- Wipes the water off the floor behind a scrubbing robot, and holds it until it is sucked away.
- Datum: the centre of the squeegee's arc, at floor level.
- It lies against the rear of an aluminium beam, an arc of 557 mm radius, which spans 34° to each side and stands 21 to 51 mm above the floor. A plate at 51 mm stops it from above.
- Near the ends it passes between the beam and two blocks whose faces lie at 562 mm radius.
- A steel band presses it to the beam from behind.
- It must gather the water of a 500 mm wide track, also when the squeegee swings 15° about an upright axis on the centre line, 419 mm behind the datum, and stay within 800 mm of width.
- Up to 90 N presses it down. Grit, water, alkaline detergent, 5 to 40 °C, no oil.
- A cleaner changes it without tools.
- 500 a year, and spares.

This is the part that wears, so it should be cheap and quick to turn round. I make it a plain strip with no holes. The band alone holds it, and all four long edges can be used in turn.

Natural rubber resists grit well, and water and detergent don't harm it. It would swell in oil, which this floor doesn't have.

The strip is 4 mm thick, so it slips through the 5 mm gap at the end blocks. It is 51 mm high, from the floor to the plate that stops it. About 21 mm stands free below the beam, and can bend back to form a wiping edge.

Set to the arc, it spans 706 mm. Swung by 15°, each end still reaches more than 330 mm from the centre line, against the 250 mm of the track.

Flat, it is a strip about 760 mm long, die-cut from sheet. The beam gives it its curve, so no mould is needed.

The model, in CadQuery:

```python
"""Rear blade."""

import math
import cadquery as cq

BLADE_SPAN = 706
BLADE_SAG = 125
BLADE_HEIGHT = 51
BLADE_T = 4
BLADE_R = round((BLADE_SPAN ** 2 / 4 + BLADE_SAG ** 2) / (2 * BLADE_SAG))
BLADE_ANGLE = math.degrees(math.asin(BLADE_SPAN / 2 / BLADE_R))
BEAM_R = BLADE_R - BLADE_T


def polar(r, angle, at=(0, 0)):
    return at[0] + r * math.cos(math.radians(angle)), at[1] + r * math.sin(math.radians(angle))


def arc_point(r, angle):
    """Angles count from the tail toward +x."""
    return polar(r, angle - 90)


def arc_strip(inner, outer, a, b):
    middle = (a + b) / 2
    return (
        cq.Workplane("XY")
        .moveTo(*arc_point(outer, a))
        .threePointArc(arc_point(outer, middle), arc_point(outer, b))
        .lineTo(*arc_point(inner, b))
        .threePointArc(arc_point(inner, middle), arc_point(inner, a))
        .close()
    )


def make_rear_blade():
    return arc_strip(BEAM_R, BLADE_R, -BLADE_ANGLE, BLADE_ANGLE).extrude(BLADE_HEIGHT)


result = make_rear_blade()
```
